- The glowing red "eyes" of a toy robot: one window across the face that should light up as a band, not as two dots.
- Seat: a framed recess in the head, 30.9 × 9.3 mm and 2.5 mm deep. Behind it is an opening of 24 × 6.4 mm; the ledge between them carries the part.
- The ledge has a pocket 1.4 mm across and 0.6 mm deep, 14.65 mm to one side of the middle, free for any small stub on the part's back.
- Light: two red 5 mm LEDs, 6 mm either side of the middle, their tips about 12.6 mm behind the ledge.
- Nothing may stand proud of the frame. Indoor use, drops from 0.9 m.
- 100,000 a year.

Two LEDs 12 mm apart would show as two spots through a plain window. Nine small prisms, 2 mm wide and 0.5 mm high, therefore run up the inside at 2.7 mm pitch and spread the light sideways across the 24 mm opening.

Clear red polystyrene gives colour and gloss straight from a polished injection mould, with no painting. The part is 30.6 × 9 mm, which leaves 0.15 mm a side in the recess, and 2.4 mm high, so its face lies 0.1 mm below the frame.

The back is hollowed to leave a 1.2 mm face and a rim 1.2 mm wide. The rim lies wholly on the ledge, where the glue goes, out of the lit opening. It also takes the gate, whose stub drops into the ledge's pocket.

The model, in CadQuery:

```python
"""Visor."""

import cadquery as cq

DRAFT = 1
VISOR_W = 30.6
VISOR_H = 9
VISOR_T = 2.5
VISOR_WINDOW = (24, 6.4)
VISOR_RIBS = 9


def block(w, h, t, r, draft=DRAFT):
    """A drafted pad or pocket: w x h at z = 0, narrowing toward z = t."""
    outline = cq.Sketch().rect(w, h).vertices().fillet(r)
    return cq.Workplane("XY").placeSketch(outline).extrude(t, taper=draft)


visor = block(VISOR_W, VISOR_H, VISOR_T - 0.1, r=0.5).cut(
    block(VISOR_W - 2.4, VISOR_H - 2.4, VISOR_T - 1.3, r=0.4)
)

# prisms inside spread the light
prisms = cq.Workplane("XZ", origin=(0, 0, VISOR_T - 1.3))
for i in range(VISOR_RIBS):
    x = (i - (VISOR_RIBS - 1) / 2) * VISOR_WINDOW[0] / VISOR_RIBS
    prisms = prisms.polyline([(x - 1, 0), (x, -0.5), (x + 1, 0)]).close()
prisms = prisms.extrude(VISOR_H / 2 - 1, both=True)

result = visor.union(prisms)
```
